This fastener holds the pivot of a motorcycle side stand together and carries a switch on its end. Measured from the face under its head, it passes through a sleeve of 10.2 mm bore and 27.15 mm length with a 19 mm end flange, where the bore has a 0.5 mm × 45° chamfer, then screws into a steel cheek 10.15 mm thick, tapped M10 × 1.25; a 5 mm lock nut follows. It is tightened to 29 N m, the nut to 44 N m. The switch is held by an M5 screw in the fastener's far end. A spring's hook passes about 57 mm from the head's face. It sees vibration and salt spray, and 40,000 a year are wanted.

Sleeve, cheek and nut add up to 42.3 mm, so a 45 mm shank stands 2.7 mm out of the nut and stays well below the spring. The thread covers the last 22 mm and so begins 4 mm before the cheek.

The end is drilled and tapped M5, 7 mm deep. That hole stops just short of the cheek, so the clamping thread keeps its full core. Inside the nut the section is hollow: 44 N m pulls about 22 kN, and over some 42 mm² that is up to 530 MPa. Tightening adds twist, which brings class 8.8 near yield, so I take 23MnB4, hardened to class 10.9.

It is cold headed, with the thread rolled, and zinc plated against salt. The head has a 19 mm flange, 2 mm thick, to match the sleeve, and a 14 mm hexagon for a common socket. A 0.5 mm fillet under the head relieves the corner, and the chamfered tip starts the thread.

The model, in CadQuery:

```python
"""Pivot bolt."""

import math

import cadquery as cq

THREAD = 10
FLANGE_D = 19
FLANGE_T = 2
HEAD_AF, HEAD_H, HEAD_FILLET = 14, 8, 0.5  # takes a 14 mm socket
BOLT_L = 45
TIP_D = 8.6
MOUTH_D = 7.2
SWITCH_THREAD, SWITCH_TAP = 5, 7  # M5 for the screw of the motorcycle's stand switch

flange = cq.Workplane("XY").circle(FLANGE_D / 2).extrude(-FLANGE_T)
head = cq.Workplane("XY").polygon(6, HEAD_AF / math.cos(math.pi / 6)).extrude(-HEAD_H)

bolt = (
    cq.Workplane("XY")
    .circle(THREAD / 2)
    .extrude(BOLT_L)
    .faces(">Z")
    .chamfer((THREAD - TIP_D) / 2)
    .union(flange)
)
# the root of the shank, on the flange's upper face
bolt = (
    bolt.faces("|Z")
    .faces("<Z[1]")
    .edges(cq.selectors.RadiusNthSelector(0))
    .fillet(HEAD_FILLET)
    .union(head)
)
bolt = (
    bolt.faces(">Z")
    .workplane(origin=(0, 0, BOLT_L))
    .cskHole(SWITCH_THREAD, MOUTH_D, 90, depth=SWITCH_TAP)
)

result = bolt
```
